A canvas shoe has to be held by its heel to two slotted rails on a leg frame's foot. Design the piece inside the shoe that does this; the wearer stands on it through a 4 mm insole.

Datum is the shoe's middle line, with y toward the heel.

- Rail slots run along y at x = ±22.5 and take M4 slot nuts, 10 mm long.
- A sunk screw seat, 7.5 mm across, already sits in each slot: at y = −16 in the left foot and at y = +4 in the right. The nuts must clear it.
- Under the insole there is 12 mm of rubber; leave at least 6.
- The flat there is 60 mm wide and ends in a round heel at y = 44.

The wearer's 1,000 N presses down. Lifting the 2 kg foot pulls up; allow 100 N. Nothing may stand proud under the insole. We build 20 a year.

The plate must spread the screws' clamping over soft rubber and leave a smooth floor for the heel. I cut it from 4 mm 6061-T6 by laser, then drill and countersink it in a jig. Let into the rubber, it leaves 8 mm beneath.

It is 57 mm wide and 76 mm long, from y = −38 to 38. The heel end is rounded at R27.5 to follow the shoe, and the front corners are R6.

Four M4 countersunk screws lie flush; their heads are 2.5 mm high in the 4 mm plate. They stand at x = ±22.5, y = 14 and −28. The nearest existing seat is then 10 mm from a screw. Half a nut and half a seat need 8.75 mm, so one plate fits both feet.

The 100 N lift is 25 N a screw. The screws are tightened only lightly, because the rubber would creep under more. It still settles a little, so I buy them with a locking patch, which keeps them from working loose as the wearer walks.

CAD program (FreeCAD, mm):

```python
"""Sole plate. Let into the heel under the insole, it clamps the rubber to the rails; countersunk for ISO 10642 M4, which take 0.7 N m."""

import FreeCAD as App
import Part
from FreeCAD import Vector

M4, M5, M6 = 4, 5, 6
M4_CLEAR = 4.5
RAIL_PITCH = 45
SOLE_PLATE_WIDE = 57
SOLE_PLATE_FRONT = -38
SOLE_PLATE_HEEL = 38
SOLE_PLATE_T = 4
SOLE_SCREWS = (14, -28)
TAB_CORNER = 6
SOLE_HOLES = [(way * RAIL_PITCH / 2, y) for way in (1, -1) for y in SOLE_SCREWS]


def heel_outline():
    side = SOLE_PLATE_WIDE / 2
    heel_corner = SOLE_PLATE_WIDE / 2 - 1
    tab_x, tab_y = side - TAB_CORNER, SOLE_PLATE_FRONT + TAB_CORNER
    heel_x, heel_y = side - heel_corner, SOLE_PLATE_HEEL - heel_corner
    up = Vector(0, 0, 1)
    edges = [
        Part.makeLine(Vector(-tab_x, SOLE_PLATE_FRONT, 0), Vector(tab_x, SOLE_PLATE_FRONT, 0)),
        Part.makeCircle(TAB_CORNER, Vector(tab_x, tab_y, 0), up, 270, 360),
        Part.makeLine(Vector(side, tab_y, 0), Vector(side, heel_y, 0)),
        Part.makeCircle(heel_corner, Vector(heel_x, heel_y, 0), up, 0, 90),
        Part.makeLine(Vector(heel_x, SOLE_PLATE_HEEL, 0), Vector(-heel_x, SOLE_PLATE_HEEL, 0)),
        Part.makeCircle(heel_corner, Vector(-heel_x, heel_y, 0), up, 90, 180),
        Part.makeLine(Vector(-side, heel_y, 0), Vector(-side, tab_y, 0)),
        Part.makeCircle(TAB_CORNER, Vector(-tab_x, tab_y, 0), up, 180, 270),
    ]
    return Part.Face(Part.Wire(edges))


HEADS = {("ISO4762", M4): (7, 4, 3), ("ISO4762", M5): (8.5, 5, 4), ("ISO4762", M6): (10, 6, 5), ("ISO7380", M5): (9.5, 2.75, 3), ("ISO7380", M6): (10.5, 3.3, 4), ("ISO10642", M4): (8.96, 2.48, 2.5),
         ("ISO10642", M5): (11.2, 3.1, 3), ("connector bolt", M6): (13, 2.5, 4)}

outline = heel_outline()
plate = outline.extrude(Vector(0, 0, SOLE_PLATE_T))

hole_r = M4_CLEAR / 2
head_r = HEADS["ISO10642", M4][0] / 2
sink = head_r - hole_r  # 90 degree countersink: as deep as it is wide
for x, y in SOLE_HOLES:
    plate = plate.cut(Part.makeCylinder(hole_r, SOLE_PLATE_T + 2, Vector(x, y, -1)))
    plate = plate.cut(Part.makeCone(hole_r, head_r, sink, Vector(x, y, SOLE_PLATE_T - sink)))

result = plate
Part.show(result)
```
